This plate closes the back of a painting robot's connector box and carries the two sockets that the floor cables plug into. From the middle of the box, its rear frame measures 203.2 × 152.4 mm with 10 mm corners, and has a 171.2 × 122.4 mm opening, M4 threads at (±91, ±66) and a 1 mm rubber gasket; the sockets have 43 × 93 and 43 × 113 mm flanges, bodies of 34 × 64 and 34 × 84 mm that pass through, and M4 fixing holes on 32 × 83 and 32 × 103 mm, and fingers need 15 mm between them. An M5 earth terminal must fit on the inner face, paint mist must stay out, people will tug the cables, and 300 are needed a year.

The plate must hold two sockets firmly and press evenly on a gasket. I laser-cut it from 4.76 mm S235 and powder-coat it, with all threads masked and a 14 mm circle round the M5 thread left bare on the inner face. Powder insulates and the gasket is rubber, so the plate's earth depends on bare metal under that terminal. That thickness gives an M4 thread nearly seven turns, so the sockets screw on from outside and need no nuts in a closed box.

The outline repeats the frame's 203.2 × 152.4 mm. The sockets sit side by side at x = −40 and x = 20, which leaves 17 mm between their flanges and keeps every socket screw inside the frame's opening. The cut-outs are 36 × 66 and 36 × 86 mm, 1 mm clear of the bodies all round. A web of 24 mm remains between them.

Four 5 mm holes at (±91, ±66) take the frame's M4 screws with 0.5 mm of play to each side. The earth terminal gets an M5 thread at (73, 0), clear of both sockets and inside the opening.

CAD program (FreeCAD, mm):

```python
"""Connector plate."""

import FreeCAD as App
import Part
from FreeCAD import Vector

BOND_AT = (73, 0)
BOX_W = 203.2
BOX_H = 152.4
BOX_R = 10
PANEL_T = 4.76
PANEL_SCREW = (91, 66)
# at, half: from its middle to its fixing screws
ENCODER_SOCKET, MOTOR_SOCKET = ((-40, 4), 41.5), ((20, 4), 51.5)  # housings of size 10B and 16B


def corners(x, y, at=(0, 0)):
    return [(at[0] + i * x, at[1] + j * y) for i, j in ((1, 1), (-1, 1), (-1, -1), (1, -1))]


def rounded_plate(width, height, radius, at=(0, 0)):
    """A plate of the panel's thickness, centred on a point, with rounded corners."""
    box = Part.makeBox(width, height, PANEL_T, Vector(at[0] - width / 2, at[1] - height / 2, 0))
    upright = [e for e in box.Edges if e.BoundBox.ZLength > PANEL_T / 2]
    return box.makeFillet(radius, upright)


def hole(d, at):
    return Part.makeCylinder(d / 2, PANEL_T + 2, Vector(at[0], at[1], -1))


SOCKET_HOLES = [p for at, half in (ENCODER_SOCKET, MOTOR_SOCKET) for p in corners(16, half, at)]


def make_connector_plate():
    plate = rounded_plate(BOX_W, BOX_H, BOX_R)
    cutters = [rounded_plate(36, 2 * half - 17, 3, at) for at, half in (ENCODER_SOCKET, MOTOR_SOCKET)]
    cutters += [hole(5, p) for p in corners(*PANEL_SCREW)]
    cutters += [hole(4, p) for p in SOCKET_HOLES]  # socket screws
    cutters.append(hole(5, BOND_AT))  # bonding screw
    return plate.cut(cutters)


result = make_connector_plate()
Part.show(result)
```
